A robot's gripper plate hangs level on four stainless tapes, each 25 mm wide and 0.1 mm thick, and every tape needs an anchor whose height can be set by a few millimetres. An M6 x 30 screw comes up through the 4 mm plate, 7 mm behind the plane of the tape, and is locked on top of the plate by a nut 5.2 mm high; the tape itself is pressed on by a steel jaw of 44 x 20 x 4 mm with two M4 screws, 34 mm apart. The tape normally pulls 100 N and at worst 475 N, and 2,000 anchors are needed a year.

The anchor is a plain block of 6061-T6, 44 x 14 x 32 mm, milled from bar. At 14 mm deep, its front face lies exactly 7 mm before the screw, so the tape hangs straight down onto it.

The jaw covers the upper 20 mm of that face. The two M4 threads go right through the block and leave 30 mm between the screws, room for the 25 mm tape. At about 2.5 kN each and a friction of 0.15 on both sides, the screws hold 1.5 kN, three times the worst pull.

The M6 thread enters the underside 22 mm deep. With the block 14 mm above the plate's underside, 16 mm of the screw is engaged, so there is thread left to level either way. The tape is too limp to keep the block from turning with the screw, and would kink. While the screw is turned from below, a 14 mm open spanner holds the block by its front and back, under the jaw, where 12 mm of the front face is free.

CAD program (CadQuery, mm):

```python
"""Tape clamp."""

import cadquery as cq

BOTH = (-1, 1)
PITCH = {3: 0.5, 4: 0.7, 5: 0.8, 6: 1, 8: 1.25, 10: 1.5, 16: 2}  # ISO 261

CLAMP = (44, 14, 32)
CLAMP_SCREW_X = 17
JAW = (44, 20, 4)
CLAMP_SCREW_Z = CLAMP[2] - JAW[1] / 2


def drill_depth(size, depth):
    """A blind thread is drilled three pitches deeper."""
    return depth + 3 * PITCH[size]


def blind_tapped(size, depth):
    """A blind tapped hole with its drill point, going up from the origin."""
    radius, end = size / 2, drill_depth(size, depth)
    d = round(size - PITCH[size] + 0.01, 1)
    return (
        cq.Workplane("XZ")
        .polyline([(0, 0), (radius, 0), (radius, depth), (d / 2, depth), (d / 2, end), (0, end + 0.3 * d)])
        .close()
        .revolve(360, (0, 0, 0), (0, 1, 0))
    )


clamp_screws = (
    cq.Workplane("XZ", origin=(0, CLAMP[1] / 2, 0))
    .pushPoints([(s * CLAMP_SCREW_X, CLAMP_SCREW_Z) for s in BOTH])
    .circle(4 / 2)
    .extrude(CLAMP[1])
)

clamp = (
    cq.Workplane("XY")
    .box(*CLAMP, centered=(True, True, False))
    .cut(blind_tapped(6, 22))
    .cut(clamp_screws)
)

result = clamp
```
